A servo reads its output angle through a small link between the output gear and the sensor's shaft, which must follow the gear through ±90° with no play; it carries only the sensor's slight friction, in grease at up to 75 °C. The gear has a blind pocket 3 mm deep, 4.7 mm round and 4.1 across its single flat; on the same axis the sensor's 3 mm shaft, 2.3 across its flat, reaches 2.7 mm past the pocket's mouth, and a fixed post ends 0.4 mm short of that mouth. The shaft is pushed in by hand force at assembly and must fit one way only; 200,000 are made a year.

One flat outside and one inside, on the same side, let the sensor go in only one way. The loads are tiny and the fits must give a little, so acetal suits, moulded round a flatted core pin.

The outside is 4.76 mm, 0.06 over the pocket, so it stays put in the gear. Pressing it in closes the bore by about as much. The bore is therefore moulded at 3.14 mm and still clears the shaft by 0.08.

That clearance would be play. A small rib opposite the flat is moulded 0.04 mm into the shaft's circle. The closing of the bore brings it in by another 0.03, so it overlaps the shaft by 0.07 mm and pushes it against the flat. Because the rib is narrow, it crushes at hand force.

The piece is 2.5 mm long in a 3 mm pocket. The half millimetre left at the mouth keeps the gate's scar on its free end 0.9 mm from the fixed post. The leading edge is chamfered for pressing.

The model, in CadQuery:

```python
"""Coupler. Its free end lies on z = 0, 0.5 mm inside the pocket's mouth; +z points into the gear."""

import math

import cadquery as cq

LEAD_IN = 0.3
COUPLER_D, COUPLER_FLAT, COUPLER_L = 4.7, 4.1, 3  # one flat inside and one outside, so the sensor fits one way only
COUPLER_PRESS, COUPLER_PLAY = 0.06, 0.08  # it is tight in the gear; its bore closes by as much, and then has this play round the sensor's shaft
COUPLER_RIB_R, COUPLER_GRIP = 0.25, 0.04  # a crush rib holds the shaft against the flat, free of backlash
COUPLER_SINK = 0.5  # it ends short of its pocket's mouth, so that the gate's scar clears the post
POT_SHAFT_D = 3
POT_FLAT = 2.3


def flatted(d, across):
    """A round with one flat, on its -y side."""
    y = d / 2 - across
    x = math.sqrt((d / 2) ** 2 - y**2)
    return cq.Workplane("XY").moveTo(x, y).threePointArc((0, d / 2), (-x, y)).close()


length = COUPLER_L - COUPLER_SINK

rib = (
    cq.Workplane("XY")
    .center(0, POT_SHAFT_D / 2 - COUPLER_GRIP + COUPLER_RIB_R)
    .circle(COUPLER_RIB_R)
    .extrude(length)
)
bore = (
    flatted(POT_SHAFT_D + COUPLER_PRESS + COUPLER_PLAY, POT_FLAT + COUPLER_PRESS + COUPLER_PLAY / 2)
    .extrude(length)
    .cut(rib)
)
coupler = (
    flatted(COUPLER_D + COUPLER_PRESS, COUPLER_FLAT + COUPLER_PRESS)
    .extrude(length)
    .faces(">Z")
    .chamfer(LEAD_IN)
    .cut(bore)
)

result = coupler
```
